Bracket that holds one side of a driverless truck's front bumper out from the chassis. One design must serve left and right.

Datum: truck's centreline, x forward from the fork heel, y outward.
- The chassis cheek stands on its top face: a 10 mm plate from y 166 to 176, x 312 to 382.
- The bumper's 4 mm base plate lies on the same face, held by M6 screws from above at (398, 220), (364, 364) and (322, 306).
- There is no access for a spanner underneath.
- It carries half of a bumper of about 5 kg, and horizontal knocks when the bumper touches something.
- A castor swivels about (232, 246) and sweeps a radius of 70.
- Underside at least 50 above the floor; the top face is at 64.
- 400 a year.

A flat plate does the job: knocks act in its plane, and the vertical load is only about 25 N. It is laser-cut from 6 mm S355. Six millimetres gives an M6 thread six full turns, so the bumper's screws need no nuts underneath. The underside lies 58 above the floor.

The three holes are tapped right through. Turned over, the same plate fits the other side.

The inner edge lies at y 160, 6 mm inside the cheek, and the rear edge at x 308, 4 mm behind it. Those margins give the welds a land. At x 308 the plate also clears the castor's sweep by 6 mm. The outline then tapers outward round the screws, with rounded corners.

A 110 x 40 slot in the middle takes out 0.19 kg.

CAD program (build123d, mm):

```python
"""Outrigger, drawn as it lies on the left side. Its underside is at z = 0, which is 58 above the floor."""

from functools import cache
from build123d import *

CHEEK_T = 10
CHEEK_Y = 171
OUTRIGGER_T = 6
PLATE_SCREWS = ((398, 220), (364, 364), (322, 306))


def xy(point):
    return tuple(point)[:2]


def outline(points, ease=fillet):
    """A closed outline; a third number rounds or chamfers that corner."""
    with BuildSketch() as sketch:
        Polygon(*[p[:2] for p in points], align=None)
        for x, y, size in (p for p in points if len(p) > 2):
            ease(sketch.vertices().sort_by_distance((x, y, 0))[0], size)
    return sketch.sketch


def holes(d, *points):
    """Round holes in the sketch."""
    with Locations(*[xy(p) for p in points]):
        Circle(d / 2, mode=Mode.SUBTRACT)


@cache
def make_outrigger():
    (x0, y0), (x1, y1), (x2, y2) = PLATE_SCREWS
    inner = CHEEK_Y - CHEEK_T / 2 - 6
    with BuildPart() as plate:
        with BuildSketch():
            add(outline([(308, inner, 4), (x0 + 13, inner, 8), (x0 + 13, y0 + 10, 12), (x1 + 12, y1 + 13, 10), (x1 - 14, y1 + 13, 10), (308, y2 + 8, 8)]))
            with Locations((356, 256)):
                SlotOverall(110, 40, rotation=90, mode=Mode.SUBTRACT)
            holes(6, *PLATE_SCREWS)
        extrude(amount=OUTRIGGER_T)
    return plate.part


result = make_outrigger()
```
